- Carries one edge of two cooking grates in a smoker's barrel. One at the front, one at the rear: 40,000 a year.
- Datum: the barrel's axis and mid-length. Inner wall radius 139.2 mm.
- Grates: 260 mm long, 266 mm front to back, in 4 mm wire, side by side with their middles at ±131 mm. Their undersides lie 14 mm below the axis. They must not slide off lengthwise.
- Ash trays 216 mm wide are lifted straight up between the two ledges.
- The front wall's opening has its raw sill 2.4 mm below the axis, and hands reach in over it.
- Load: 80 N of food, at worst nearly all on one side.
- Heat, fat and scrubbing.

Hands and trays shape this ledge more than the food does. It is an angle of 0.8 mm DC01, with its leg spot welded to the wall. The leg rises past the sill and ends in a folded hem about 4 mm above it, so a hand meets a round edge and not the cut sheet. At the rear the same piece simply faces the other way.

The shelf is 24 mm wide. Its edge stands 114 mm from the middle, which lets the trays pass with 6 mm at each side and still leaves the grate's wire well supported.

The ledge is 528 mm long, with its ends turned up 8 mm. They stand higher than the wire and leave the two grates about 6 mm of play in all.

With all 80 N on one ledge, under one grate and 10 mm from the wall, the bend sees only about 30 MPa. It is blanked, hemmed and folded, and painted with the barrel.

The model, in FreeCAD:

```python
"""Grate ledge."""

from math import asin, cos, degrees, radians, sin, sqrt

import FreeCAD as App
import Part
from FreeCAD import Vector

THIN = 0.8
RELIEF, TAB_CORNER = 0.5, 4  # a flange ends short of the next bend; its corners are round
HEM = 4  # an edge that hands meet is folded back so far
DRUM_R = 140
INNER_R = DRUM_R - THIN
GRATE_W = 260
GRATE_X = 131
LEDGE_Z, LEDGE_W, LEDGE_OVER, LEDGE_TAB = -14, 24, 3, 8  # its ends reach past the grates and are turned up
LEDGE_LEG = 14


def sind(a):
    return sin(radians(a))


def cosd(a):
    return cos(radians(a))


def rim(angle, r, along=0):
    """(y, z) at that angle and radius of a chamber, moved along the tangent."""
    return -r * cosd(angle) + along * sind(angle), r * sind(angle) + along * cosd(angle)


def hollow(r, d):
    """How far from the axis a flat face of width d lies in a hollow wall of radius r."""
    return sqrt(r**2 - (d / 2) ** 2)


def corner(t):
    """What a square bend and its relief take from the outside of a sheet."""
    return 2 * t + RELIEF


def knee(angle, r, z):
    """(y, z) where the tangent at that angle and radius meets the height z."""
    return rim(angle, r, (z - r * sind(angle)) / cosd(angle))


def fillet_at(shape, radius, points):
    """Round the edges whose middles lie nearest to the points."""
    edges = [min(shape.Edges, key=lambda e: e.CenterOfMass.distanceToPoint(p)) for p in points]
    return shape.makeFillet(radius, edges)


def channel(width, depth, height, t):
    """A U section, by its outside sizes, standing on its back and running along y."""
    x = width / 2
    inside = Part.makeBox(width - 2 * t, depth, height, Vector(t - x, 0, t))
    inside = fillet_at(inside, t, [Vector(t - x, depth / 2, t), Vector(x - t, depth / 2, t)])
    outside = Part.makeBox(width, depth, height, Vector(-x, 0, 0))
    outside = fillet_at(outside, 2 * t, [Vector(-x, depth / 2, 0), Vector(x, depth / 2, 0)])
    return outside.cut(inside)


length = 2 * (GRATE_X + LEDGE_OVER) + GRATE_W
leg = LEDGE_LEG

# an angle whose shelf lies at LEDGE_Z, and whose leg rises along the chamber's front wall
lean = degrees(asin((LEDGE_Z + leg / 2) / INNER_R))
outer = hollow(INNER_R, leg)
inner = outer - THIN
outer_knee = knee(lean, outer, LEDGE_Z - THIN)
inner_knee = knee(lean, inner, LEDGE_Z)
front = knee(lean, outer - THIN / 2, LEDGE_Z - THIN / 2)[0] + LEDGE_W

half = length / 2 - corner(THIN)


def on_leg(r, along):
    """A point of the leg's section, at the ledge's left end."""
    return Vector(-half, *rim(lean, r, along))


outer_top = on_leg(outer, leg / 2)
inner_top = on_leg(inner, leg / 2)
# the hem
hem_outer = on_leg(outer - 4 * THIN, leg / 2)
hem_inner = on_leg(outer - 3 * THIN, leg / 2)
hem = [
    Part.Arc(outer_top, on_leg(outer - 2 * THIN, leg / 2 + 2 * THIN), hem_outer).toShape(),
    Part.makePolygon([
        hem_outer,
        on_leg(outer - 4 * THIN, leg / 2 - HEM),
        on_leg(outer - 3 * THIN, leg / 2 - HEM),
        hem_inner,
    ]),
    Part.Arc(hem_inner, on_leg(outer - 2 * THIN, leg / 2 + THIN), inner_top).toShape(),
]
shelf_and_leg = Part.makePolygon([
    inner_top,
    Vector(-half, *inner_knee),
    Vector(-half, front, LEDGE_Z),
    Vector(-half, front, LEDGE_Z - THIN),
    Vector(-half, *outer_knee),
    outer_top,
])
ledge = Part.Face(Part.Wire(hem + [shelf_and_leg])).extrude(Vector(2 * half, 0, 0))
ledge = fillet_at(ledge, THIN, [Vector(0, *inner_knee)])
ledge = fillet_at(ledge, 2 * THIN, [Vector(0, *outer_knee)])

# the shelf with its ends turned up
depth = LEDGE_W - TAB_CORNER
tab_x = (length - THIN) / 2
tabs = fillet_at(
    channel(length, depth, LEDGE_TAB, THIN),
    TAB_CORNER,
    [Vector(x, y, LEDGE_TAB) for x in (-tab_x, tab_x) for y in (0, depth)],
)
tabs = tabs.translated(Vector(0, front - depth, LEDGE_Z - THIN))

result = ledge.fuse(tabs).removeSplitter()
Part.show(result)
```
